Between a robot arm's tool flange and its suction tool sits this part, which also holds a camera calibration target. The flange is 74 mm across and follows ISO 9409-1-31.5-4-M5: four M5 threads on a 31.5 mm circle, at 45 degrees to the x axis, a 5 mm dowel hole at x = 15.75, and a central recess 20 mm wide and 5 mm deep. All positions count from the flange's centre. On the other side a 12 mm round stem with an M5 thread, 10 mm deep, stands at the centre. The target is fixed by three screws on a 28 mm circle round x = -12, y = 46. Trainees may push the tool sideways with 100 N. The assembly should be light, as the arm carries it. 200 a year, indoors.

Everything here lies in one plane, so a flat 4 mm blank of 6061-T6 is enough. It is cut by laser, drilled in a jig, tapped for the target's screws, reamed for the dowel and anodised.

The outline is a 62 mm disc, which covers the screw circle, merged with an arm 38 mm wide that reaches out under the target. The target's three holes are drilled 2.5 mm and tapped M3 right through, as plain ones would hold no screw. The nearest one lies 33.5 mm from the centre, over the flange, so no nut fits behind it and its screw may reach no more than 4 mm into the plate.

The stem's screw comes from the flange side through a 5.5 mm central hole. Its button head is 2.8 mm high and disappears in the flange's 5 mm recess, so the plate still seats flat.

Four 5.5 mm holes pass the flange screws. Their play would let the tool shift each time it is refitted, so a 5 mm dowel is pressed into a 4.98 mm hole at x = 15.75. With a 10 mm dowel, 6 mm stands out into the flange. That fixes one point; the plate can still turn slightly about it within the screws' play, so the tool point is checked after each refit.

CAD program (build123d, mm):

```python
"""Tool plate."""

import math
from functools import cache
from build123d import *

UP = (0, 0, 1)
DOWN = (0, 0, -1)
CUT = Mode.SUBTRACT
PITCH = {2: 0.4, 2.5: 0.45, 3: 0.5, 4: 0.7, 5: 0.8, 6: 1, 8: 1, 10: 1, 12: 0.75, 19: 1}
CLEAR = {2.5: 2.9, 3: 3.4, 4: 4.5, 5: 5.5, 6: 6.6}
DOWEL_SEAT = 4.98
TOOL_PLATE_T = 4
TOOL_PCD = 31.5
TARGET_AT = (-12, 46)


def polar(pcd, count, start=0):
    return [(pcd / 2 * math.cos(math.radians(start + 360 * k / count)), pcd / 2 * math.sin(math.radians(start + 360 * k / count))) for k in range(count)]


def level(points, z):
    return [(x, y, z) for x, y in points]


def shifted(points, by):
    return [(x + by[0], y + by[1]) for x, y in points]


def outline(points):
    """A face through corners (x, y) or (x, y, radius)."""
    face = Face(Wire.make_polygon([p[:2] for p in points]))
    for x, y, radius in (p for p in points if len(p) > 2 and p[2]):
        face = face.fillet_2d(radius, [face.vertices().sort_by_distance((x, y, 0))[0]])
    return face if face.normal_at().Z > 0 else -face


def oblong(x0, x1, y0, y1, r=0):
    return outline([(x0, y0, r), (x1, y0, r), (x1, y1, r), (x0, y1, r)])


def disc(d, at=(0, 0)):
    return Face(Wire.make_circle(d / 2, Plane((*at, 0))))


def slot(a, b, width):
    """A slot between the centres a and b."""
    a, b = Vector(*a), Vector(*b)
    along = (b - a).normalized() * width / 2
    side = Vector(-along.Y, along.X)
    return Face(Wire([Edge.make_line(a - side, b - side), Edge.make_three_point_arc(b - side, b + along, b + side), Edge.make_line(b + side, a + side), Edge.make_three_point_arc(a + side, a - along, a - side)]))


def pad(faces, z0, z1, mode=Mode.ADD, on=Plane.XY):
    """Extrudes sketch faces on a plane, from z0 to z1 along its normal."""
    extrude([on.offset(z0).from_local_coords(f) for f in (faces if isinstance(faces, list) else [faces])], z1 - z0, dir=on.z_dir, mode=mode)


def holes(points, way, d, depth, kind="drill", head=None, sink=None):
    """Holes from points along way. kind: drill, ream, tap (blind, its core hole runs three pitches on) or "tap through". head: a counterbore's diameter and depth; sink: a countersink's diameter."""
    profile = [(0, 0)]
    if head:
        profile += [(head[0], 0), (head[0], head[1]), (d, head[1])]
    else:
        profile += [(sink, 0), (d, (sink - d) / 2)] if sink else [(d, 0)]
    profile += [(d, depth)]
    if kind == "tap":
        profile += [(d - PITCH[d], depth), (d - PITCH[d], depth + 3 * PITCH[d])]
    profile += [(0, profile[-1][1])]
    tool = Solid.revolve(Face(Wire.make_polygon([(w / 2, 0, z) for w, z in profile])), 360, Axis.Z)
    add([tool.moved(Location(Plane(p, z_dir=way))) for p in points], mode=CUT)


def deduction(t):
    """What a square bend of inside radius t takes from the sum of its outside lengths."""
    return 4 * t - math.pi / 2 * 1.38 * t


def sheet(flat, t, bends=()):
    """Sheet from its flat. Each bend (way, outside) folds up square all that lies toward way, its outer face at that distance."""
    allowance, far = 4 * t - deduction(t), 1000
    base = [flat]
    for way, outside in bends:
        at = Plane((0, 0, 0), way, UP)
        start = outside - 2 * t
        zone = lambda a, b: at.from_local_coords(oblong(a, b, -far, far))
        base = [f for face in base for f in face.cut(zone(start, far)).faces()]
        hinge = Axis(at.from_local_coords((start, 0, 2 * t)), -at.y_dir)
        for strip in flat.intersect(zone(start, start + allowance)).faces():
            span = at.to_local_coords(strip).bounding_box()
            edge = Wire.make_polygon([at.from_local_coords((start, y, z)) for y, z in ((span.min.Y, 0), (span.max.Y, 0), (span.max.Y, t), (span.min.Y, t))])
            add(Solid.revolve(Face(edge), 90, hinge))
        for flange in flat.intersect(zone(start + allowance, far)).faces():
            add(Solid.extrude(flange, (0, 0, t)).translate(Vector(way) * -allowance).rotate(hinge, 90))
    pad(base, 0, t)


@cache
def make_tool_plate():
    """Carries the suction stem, and a calibration target on its arm."""
    with BuildPart() as part:
        sheet(disc(62).fuse(slot((0, 0), TARGET_AT, 38)).clean().faces()[0], TOOL_PLATE_T)
        holes(level(polar(TOOL_PCD, 4, 45), TOOL_PLATE_T), DOWN, CLEAR[5], TOOL_PLATE_T)
        holes([(TOOL_PCD / 2, 0, TOOL_PLATE_T)], DOWN, DOWEL_SEAT, TOOL_PLATE_T, "ream")
        holes([(0, 0, TOOL_PLATE_T)], DOWN, CLEAR[5], TOOL_PLATE_T)
        holes(level(shifted(polar(28, 3, 45), TARGET_AT), TOOL_PLATE_T), DOWN, 3, TOOL_PLATE_T, "tap through")  # M3 for the target, drawn at the thread's outside diameter
    return part.part


result = make_tool_plate()
```
